Fifty times a year a robot's left forearm needs a front cover, over a wrist drive and a metal strap that reaches 36.5 mm ahead of the arm's axis up to 102 mm above the wrist's centre, and 32 mm ahead beyond that. The strap has two M2.5 threads, 7 mm to either side at 133 mm height, and a rear cover is to be joined to this one by 2.9 mm thread-forming screws from behind, 27 mm to either side at 92 mm. At 140 mm the elbow's cover, round and about 70 mm across, twists ±160° against it; below, a 57 mm wrist collar tilts ±70° sideways about the wrist's centre, its edge rises to 13 mm outside and a cap on it sweeps a 38 mm radius inside, and the only load is handling and light knocks.

I end the cover 28 mm above the wrist's centre. Outside, the tilting collar's lower edge stays 15 mm below the sleeve, and its flank, which at 70° rises to 18 mm right under the sleeve's wall, about 10 mm. Inside, its cap passes the sleeve's edge by about 5 mm, so the sleeve needs no openings in its flanks. At the top it stops just short of 140 mm, where its section is nearly round, so the step to the elbow's cover stays at little more than 1 mm as that twists.

Between the ends the front swells to about 42 mm from the axis. With a 2 mm wall, that clears the strap by about 0.5 mm at its tightest place, the strap's edges near 102 mm height.

Two short posts bring the cover down onto the strap, each with a 1.2 mm seat for an M2.5 x 5 screw sunk below the skin. Two bosses of 7.5 mm reach back to the middle plane and have 2.3 mm pilot holes, 8 mm deep, for the rear cover's screws.

It is printed in PA12 powder and painted. Posts and bosses come in the same print, and at this number a mould isn't justified.

CAD program (build123d, mm):

```python
"""Left forearm front."""

import math
from functools import cache
from typing import NamedTuple
from build123d import *

FOREARM = 212
THIN_WALL = 2
SEAM = 0.2
REAR = 1
SKIN_DRAFT, DRAFT, RIB_DRAFT, SHUT_OFF = (math.tan(math.radians(a)) for a in (1.5, 1, 0.6, 3))  # of moulded skins, their flats, ribs and bosses; where core and cavity meet
PAST = 3
CREST_BLEND = 0.06  # only for sections with a raised crest; this cover has none
FOREARM_SEAM, FOREARM_END = 72, {"Right": 226, "Left": 184}  # from the elbow; the right sleeve reaches over the wrist's pivot
FOREARM_ROWS = [(-232, 33.5, -41.5, 40, 2.7), (-190, 34.5, -42, 41, 2.7), (-150, 35, -42, 41, 2.7), (-116, 35, -40.5, 39.5, 2.7), (-80, 35, -36.5, 36, 2.3), (-66, 35, -35, 35, 2)]


def polar(radius, degrees):
    return radius * math.cos(math.radians(degrees)), radius * math.sin(math.radians(degrees))


def circle_of(diameter, count, start=0):
    return [polar(diameter / 2, start + 360 * k / count) for k in range(count)]


def across(axis, at=0):
    """The sketch plane square to an axis. Its two coordinates are (y, z) for X, (x, z) for Y and (x, y) for Z."""
    return {"X": Plane.YZ.offset(at), "Y": Plane.XZ.offset(-at), "Z": Plane.XY.offset(at)}[axis]


def slab(sketch, axis, start, end):
    """A flat outline, extruded from start to end along an axis."""
    a, b = across(axis, start), across(axis, end)
    solids = [Solid.extrude(a * face, b.origin - a.origin) for face in sketch.faces()]
    return solids[0] if len(solids) == 1 else Compound(solids)


def rod(d, axis, start, end, at=(0, 0)):
    a, b = (across(axis, v).from_local_coords(at) for v in (start, end))
    return Solid.make_cylinder(d / 2, abs(end - start), Plane(a, z_dir=b - a))


def block(x0, x1, y0, y1, z0, z1):
    return Solid.make_box(abs(x1 - x0), abs(y1 - y0), abs(z1 - z0), Plane((min(x0, x1), min(y0, y1), min(z0, z1))))


def contour(*corners):
    """A flat outline through corners (u, v) or (u, v, radius)."""
    face = Face(Wire.make_polygon([c[:2] for c in corners]))
    for u, v, *radius in corners:
        if radius and radius[0]:
            face = face.fillet_2d(radius[0], [face.vertices().sort_by_distance((u, v, 0))[0]])
    return face if face.normal_at().Z > 0 else -face


def oblong(u0, u1, v0, v1, radius=0):
    return contour((u0, v0, radius), (u1, v0, radius), (u1, v1, radius), (u0, v1, radius))


def turned(*corners, axis="Z"):
    """A solid of revolution through corners (radius, place along the axis)."""
    plane = {"X": Plane((0, 0, 0), (0, 1, 0), (0, 0, -1)), "Y": Plane.XY, "Z": Plane.XZ}[axis]
    return Solid.revolve(plane * contour(*corners), 360, getattr(Axis, axis))


def cut(*solids):
    add(list(solids), mode=Mode.SUBTRACT)


def keep(solid):
    add(solid, mode=Mode.INTERSECT)


def common(a, b):
    """What two solids share, as one shape."""
    return Compound((a & b).solids())


def evened(rows, count):
    """Rows at even steps, on curves that pass through the given ones without overshooting them."""
    steps = [math.hypot(b[0] - a[0], max(abs(v - u) for u, v in zip(a[1:4], b[1:4]))) for a, b in zip(rows, rows[1:])]
    rates = [[(v - u) / h for u, v in zip(a, b)] for a, b, h in zip(rows, rows[1:], steps)]
    slopes = [rates[0], *([2 * p * q / (p + q) if p * q > 0 else 0 for p, q in zip(a, b)] for a, b in zip(rates, rates[1:])), rates[-1]]
    out = []
    for i in range(count):
        s, k = i * sum(steps) / (count - 1), 0
        while k < len(steps) - 1 and s > steps[k]:
            s, k = s - steps[k], k + 1
        t, h = s / steps[k], steps[k]
        out.append([(1 + 2 * t) * (1 - t) ** 2 * a + t * (1 - t) ** 2 * h * p + t * t * (3 - 2 * t) * b + t * t * (t - 1) * h * q
                    for a, b, p, q in zip(rows[k], rows[k + 1], slopes[k], slopes[k + 1])])
    return out


def flowing(rows, wall=0, count=18, points=24, side=0):
    """A smooth body along Z through rows (z, half width, front, back, fullness[, middle]); with a wall, the room inside it; with a side, that half of it, with draft."""
    rows, wires = evened([(*row, 0) if len(row) == 5 else row for row in rows], count), []
    full = lambda c, s, n: (abs(c) ** n + abs(s) ** n) ** (-1 / n)
    for k, (z, half, front, back, n, middle, *crest) in enumerate(rows):
        a, b = rows[max(k - 1, 0)], rows[min(k + 1, count - 1)]
        leans = [math.atan2(way * (b[i] - a[i]), b[0] - a[0]) for i, way in ((1, 1), (2, -1), (3, 1), (6 if crest else 1, 1))]
        lift = wall * math.sin(max(leans, key=abs)) ** 3
        flank, fore, aft, crest_flank = ((wall - lift * math.sin(lean)) / math.cos(lean) for lean in leans)
        half, front, back, ring = half - flank, front + fore, back - aft, []
        if side:
            seam, depth = -PAST if wall else SEAM / 2, back if side == REAR else -front
            for c, s in circle_of(2, points)[:points // 2 + 1]:
                y = seam + (depth - seam) * round(s, 9) * full(c, s, n)
                ring.append(Vector((half - SKIN_DRAFT * y / math.cos(leans[0])) * c * full(c, s, n), side * y, z + lift))
            step = (ring[1] - ring[0]).length
            ways = [Vector(-SKIN_DRAFT / math.cos(leans[0]), way * side, 0) * step for way in (1, -1)]
            wires.append(Wire([Edge.make_spline(ring, ways, parameters=list(range(len(ring))), scale=False), Edge.make_line(ring[-1], ring[0])]))
            continue
        for c, s in circle_of(2, points, 90):
            reach = full(c, s, n)
            if crest:
                proud = full(c * half / (crest[0] - crest_flank), s, crest[1] + wall * (crest[1] - 2) / 20) - reach
                reach += (proud + math.hypot(proud, CREST_BLEND * c * s)) / 2
            ring.append((middle + half * c * reach, (front + back + (back - front) * s * reach) / 2, z + lift))
        wires.append(Wire([Edge.make_spline(ring, periodic=True, parameters=list(range(points + 1)))]))
    return Solid.make_loft(wires)


@cache
def forearm_skin(wall=0):
    return flowing(FOREARM_ROWS, wall, count=8)


PITCH = {2.5: 0.45, 3: 0.5, 4: 0.7, 5: 0.8, 6: 1}
CLEARANCE = {2.2: 2.6, 2.5: 2.9, 2.9: 3.4, 3: 3.4, 4: 4.5, 5: 5.5, 6: 6.6}
COUNTERBORE = {2.2: 5, 2.5: 5, 2.9: 6.5, 3: 6.5, 4: 8, 5: 10, 6: 11}


class Screws(NamedTuple):
    """A set of like screws. Each seat is the face under a head; grip is the unthreaded length, well the room bored above the seat."""
    name: str
    kind: str
    d: float
    length: float
    grip: float
    well: float
    seats: list

    def at(self, frame):
        return self._replace(seats=[frame * place for place in self.seats])


def screws(name, grip, *seats, well=0):
    kind, size = name.split()
    d, length = (float(v) for v in size.lstrip("M").split("x"))
    return Screws(name, kind, d, length, grip, well, [Plane(point, z_dir=way).location for point, way in seats])


def pattern(name, grip, way, level, points, well=0):
    """Screws whose heads look along way ("+X", "-Z") and bear at level."""
    out = [float(way[0] + "1") * (axis == way[1]) for axis in "XYZ"]
    return screws(name, grip, *[(across(way[1], level).from_local_coords(p), out) for p in points], well=well)


def clear(*sets):
    """Clearance holes and counterbores."""
    for s in sets:
        cut(*[place * rod(CLEARANCE[s.d], "Z", -s.grip - 0.1, 0) for place in s.seats])
        if s.well:
            cut(*[place * rod(COUNTERBORE[s.d], "Z", 0, s.well) for place in s.seats])


def open_wells(s, rise=20):
    """Opens screw wells toward the flank where they graze it, so that no feather edge is left."""
    r = COUNTERBORE[2.9] / 2
    for x, y, z in (place.position for place in s.seats):
        cut(block(x, 2 * x, y + rise, 100, z - r, z + r))


def tap(*sets, through=0):
    """Tapped holes, blind or through a wall; pilot holes for screws that form their own thread."""
    for s in sets:
        if s.kind == "TAPPING":
            hole = rod(round(0.78 * s.d, 1), "Z", -s.grip, -s.length - 1.5)
        elif through:
            hole = rod(s.d, "Z", -s.grip, -s.grip - through)
        else:
            r, core, end = s.d / 2, (s.d - PITCH[s.d]) / 2, -s.length - 2 * PITCH[s.d]
            hole = turned((0, -s.grip), (r, -s.grip), (r, end), (core, end), (core, end - 2 * PITCH[s.d]), (0, end - 2 * PITCH[s.d]))
        cut(*[place * hole for place in s.seats])


def posts(skin, s, d, reach=90):
    """Bosses from a cover's wall to what it is screwed to."""
    add([common(place * rod(d, "Z", -s.grip, reach), skin) for place in s.seats])


def blind_posts(skin, s, d, reach=90):
    """Bosses that take thread-forming screws."""
    add([common(place * rod(d, "Z", -s.grip, -reach), skin) for place in s.seats])
    tap(s)


def half(way):
    """The space of a cover's half: "front", "rear", "-x" or "+x"."""
    gap, far = SEAM / 2, 2000
    return {"front": block(-far, far, -far, -gap, -far, far), "rear": block(-far, far, gap, far, -far, far),
            "-x": block(-far, -gap, -far, far, -far, far), "+x": block(gap, far, -far, far, -far, far)}[way]


GIMBAL_SIDE = 28.5
WRIST_EAR_T = 4
STRAP_SEAT = 28
SCALLOP_Z = -8
FOREARM_FRONT_SCREWS = pattern("ISO4762 M2.5x5", 1.2, "-Y", -STRAP_SEAT - WRIST_EAR_T - 1.2, [(x, FOREARM - FOREARM_SEAM - 7) for x in (-7, 7)], well=6)
FOREARM_HALF_SCREWS = pattern("TAPPING 2.9x9.5", 3, "+Y", 3, [(-27, 92), (27, 92)], well=50)


def forearm_cover(side, way, s):
    at = Pos(0, 0, FOREARM)
    with BuildPart() as cover:
        add(at * forearm_skin())
        cut(at * forearm_skin(THIN_WALL))
        keep(common(half(way), at * block(-60, 60, -60, 60, -FOREARM_END[side], -FOREARM_SEAM - 0.4)))
        if FOREARM_END[side] > FOREARM:  # its flanks are open where the collar swings out, and a key reaches the pivot's screw
            r = GIMBAL_SIDE + 1
            cut(slab(oblong(-r, r, -4 * r, SCALLOP_Z + r, r - 0.5), "X", -60, 60), rod(COUNTERBORE[5], "Y", 0, 60))
        posts(at * forearm_skin(1), s, 7.5)
        clear(s)
        if way == "front":
            blind_posts(at * forearm_skin(1), FOREARM_HALF_SCREWS, 7.5)
        else:
            posts(at * forearm_skin(1), FOREARM_HALF_SCREWS, 9)
            clear(FOREARM_HALF_SCREWS)
            open_wells(FOREARM_HALF_SCREWS)
    return cover.part


@cache
def make_left_forearm_front():
    return forearm_cover("Left", "front", FOREARM_FRONT_SCREWS)


result = make_left_forearm_front()
```
